The lowest tray of our serving robot is a welded steel pan, and at each side a steel plate, which holds an upright, and a cable have to pass through its floor. The upright itself ends above the floor. This part fences that passage off, so that a spill in the pan can't run down into the electrics. Datum is the pan's floor and the inner face of its rim, which stands 21.3 mm high. The upright is 110 mm deep along the rim, and its inner face is 15.1 mm from the rim. A flat steel cap, 2.3 mm thick, will close the top level with the rim. Below the cap, a slot in the pan's floor starts 13.2 mm from the rim and must stay inside the fence. The upright's weight goes elsewhere. Keep within 22 mm of the rim, as plates stand beside it. It sees soup and wet cloths. Two per robot, 400 a year.

Three sides have to be closed and the rim is the fourth, so a U-shaped strip does it with only two folds. It is 1.21 mm DC01, a gauge that welds well to thin pan sheet, laser cut and powder coated together with the pan.

The strip is 19.0 mm high, which with the 2.3 mm cap comes level with the rim. Outside it measures 114 mm along the rim and stands 17.1 mm out from it. That is 2 mm beyond the upright on all three sides, so the upright's foot lands wholly on the cap. The inside face is 15.9 mm from the rim and clears the slot by 2.7 mm.

Both ends butt against the rim. The foot and the ends are welded tight from the pan's side, which leaves no slit or pocket where soup could collect.

The model, in FreeCAD:

```python
"""Plinth wall. z = 0 is the pan's floor, here called the deck; x = 0 is the robot's middle, so the rim's inner face lies at x = RIM_X, 202.08."""

import FreeCAD as App
import Part
from FreeCAD import Vector

SKIN_T = 1.21
FILL_T = 2.28
BEND_R = {SKIN_T: 1.2}
PLAY = 0.5
BASE_W = 410
FLOOR_Z, SHELL_H = 35, 275
SHELL_TOP = FLOOR_Z + SHELL_H
NEST = SKIN_T + PLAY  # floor plate and deck rim lie this far inside the shell's outer face
RIM_GAP, RIM_H = 2, 24  # the dark seam between the shells' round shoulder and the rim, and the rim
RIM_TOP = SHELL_TOP + RIM_GAP + RIM_H
SEAL = (6, 5)
SEAL_SQUEEZE = 1.5
DECK_Z = SHELL_TOP + SEAL[1] - SEAL_SQUEEZE + SKIN_T
TRAY_W = 374
UPRIGHT_D = 110
PLINTH_STEP = 2
UPRIGHT_X = TRAY_W / 2
PLINTH_X, PLINTH_D, PLINTH_H, RIM_X = UPRIGHT_X - PLINTH_STEP, UPRIGHT_D + 2 * PLINTH_STEP, RIM_TOP - FILL_T - DECK_Z, BASE_W / 2 - NEST - SKIN_T


def block(inset, radius):
    """The plinth as a full block up to the rim, drawn in by inset, with its two upright edges away from the rim rounded."""
    x, y = PLINTH_X + inset, PLINTH_D / 2 - inset
    box = Part.makeBox(RIM_X - x, 2 * y, PLINTH_H, Vector(x, -y, 0))
    edges = [e for e in box.Edges
             if abs(e.CenterOfMass.x - x) < 1e-3 and abs(e.CenterOfMass.z - PLINTH_H / 2) < 1e-3]
    return box.makeFillet(radius, edges)


# The foot of an upright: welded tight to deck and rim from inside the pan, so that the pan has no slit or pocket below its brim
wall = block(0, BEND_R[SKIN_T] + SKIN_T).cut(block(SKIN_T, BEND_R[SKIN_T]))

result = wall
Part.show(result)
```
